- Drives a robot's joint reducer from its servo motor. Lengths in mm from the motor's flange face.
- Motor shaft: 22 mm, ends at 35, M6 thread in its end. Key 6 mm wide, from 10 to 24, standing 2.5 mm out of the shaft.
- Meshes with three gears spaced evenly round it: 54 teeth, module 1.25, centres 45 mm from the axis, teeth from 51 to 60.
- Torque up to 36 N m, both ways, with hard reversals; up to 4,000 rpm.
- Runs in the reducer's grease.
- Nothing else lies within 40 mm of the axis between 9 and 50.
- From 61 on, the reducer's output carrier surrounds the axis with a 30 mm bore.
- Two per robot, 800 a year. The hob is 50 mm in diameter.

Centres at 45 mm and 54 teeth leave 18 teeth: pitch circle 22.5 mm, root 19.4 mm. The 22 mm shaft can't pass under that, so the teeth sit beyond its end, on a solid nose with a 6.6 mm hole for an M6 screw into the shaft.

The hub is 36 mm for the keyway. It steps down to 25.5 mm at 31 and to a 19 mm neck at 38, so a 50 mm hob runs out freely. The neck is the weakest section: 36 N m gives 27 MPa. The key carries 36 / 0.011 = 3.3 kN on the 31 mm² of flank that the cross hole leaves, about 106 MPa.

The keyway is blind, so an 8 mm cross hole at 25 lets the slotting tool end its stroke. The teeth run from 50.5 to 62 and overlap the gears at both ends.

16MnCr5 is turned, hobbed and case-hardened on the teeth only, for the reversals. The bore is ground last, to run true.

The part in FreeCAD (millimetres):

```python
"""Large input pinion."""

import math
import FreeCAD as App
import Part
from FreeCAD import Vector

LEAD = 0.5
AXIS = Vector(0, 0, 1)

# Gear
MODULE, TEETH, BACKLASH = 1.25, 18, 0.06
PITCH = MODULE * TEETH
TIP = MODULE * (TEETH + 2)
ROOT = TIP - 4.5 * MODULE

# Motor shaft and its key
SHAFT, SHAFT_L, KEY = 22, 35, 6
CLEAR = 6.6  # M6

PINION_START, KEY_END, PINION_HUB, PINION_TEETH = 9, 25, [(36, 31), (25.5, 38)], (50.5, 62)  # from the motor's flange face; the hub steps down for the hob


def polar(radius, angle):
    return Vector(radius * math.cos(math.radians(angle)), radius * math.sin(math.radians(angle)), 0)


def flank():
    """(radius, half the tooth's angle) up the involute."""
    pressure = math.radians(20)
    base = PITCH / 2 * math.cos(pressure)
    thick = MODULE * math.pi / 2 - BACKLASH
    low = max(base, ROOT / 2)
    radii = [low + (TIP / 2 - low) * f for f in (0, 0.5, 1)]
    rolls = [math.acos(base / r) for r in radii]
    return [(r, math.degrees(thick / PITCH + math.tan(pressure) - pressure - math.tan(a) + a)) for r, a in zip(radii, rolls)]


def gear_outline():
    side = flank()
    foot = side[0][1]
    side = [(ROOT / 2, foot)] + side
    edges = []
    for k in range(TEETH):
        middle = 360 * k / TEETH
        a = [polar(r, middle - half) for r, half in side]
        b = [polar(r, middle + half) for r, half in side]
        following = polar(ROOT / 2, 360 * ((k + 1) % TEETH) / TEETH - foot)
        edges += [
            Part.LineSegment(a[0], a[1]).toShape(),
            Part.Arc(a[1], a[2], a[3]).toShape(),
            Part.LineSegment(a[3], b[3]).toShape(),
            Part.Arc(b[3], b[2], b[1]).toShape(),
            Part.LineSegment(b[1], b[0]).toShape(),
            Part.LineSegment(b[0], following).toShape(),
        ]
    return Part.Face(Part.Wire(edges))


def tooth_gaps(start, end):
    teeth = gear_outline().extrude(Vector(0, 0, end - start))
    teeth.translate(Vector(0, 0, start))
    return Part.makeCylinder(TIP / 2 + 1, end - start, Vector(0, 0, start)).cut(teeth)


def pinion_blank():
    (hub, hub_end), (step, step_end) = PINION_HUB
    start, end = PINION_TEETH
    neck = math.floor(ROOT - 0.3)
    outside = [
        (hub / 2 - LEAD, PINION_START),
        (hub / 2, PINION_START + LEAD),
        (hub / 2, hub_end - LEAD),
        (hub / 2 - LEAD, hub_end),
        (step / 2, hub_end),
        (step / 2, step_end - LEAD),
        (step / 2 - LEAD, step_end),
        (neck / 2, step_end),
        (neck / 2, start),
        # the chamfers run on past the tip diameter, where the tooth gaps trim them
        (TIP / 2 - LEAD, start),
        (TIP / 2 + LEAD, start + 2 * LEAD),
        (TIP / 2 + LEAD, end - 2 * LEAD),
        (TIP / 2 - LEAD, end),
    ]
    inside = [
        (SHAFT / 2 + LEAD, PINION_START),
        (SHAFT / 2, PINION_START + LEAD),
        (SHAFT / 2, SHAFT_L),
        (CLEAR / 2 + LEAD, SHAFT_L),
        (CLEAR / 2, SHAFT_L + LEAD),
        (CLEAR / 2, end - LEAD),
        (CLEAR / 2 + LEAD, end),
    ]
    points = [Vector(r, 0, z) for r, z in outside + inside[::-1]]
    section = Part.Face(Part.makePolygon(points + points[:1]))
    section.rotate(Vector(0, 0, 0), AXIS, 180 / TEETH)  # the seam falls in a tooth gap
    return section.revolve(Vector(0, 0, 0), AXIS, 360)


keyway = Part.makeBox(SHAFT / 2 + KEY / 2 - 0.2, KEY, KEY_END - PINION_START, Vector(0, -KEY / 2, PINION_START))

# the slotting tool ends its stroke in this hole
key_run_out = Part.makeCylinder(4, 10, Vector(PINION_HUB[0][0] / 2 - 9, 0, KEY_END), Vector(1, 0, 0))

part = pinion_blank()
part = part.cut(tooth_gaps(*PINION_TEETH))
part = part.cut(keyway)
part = part.cut(key_run_out)

result = part.removeSplitter()
Part.show(result)
```
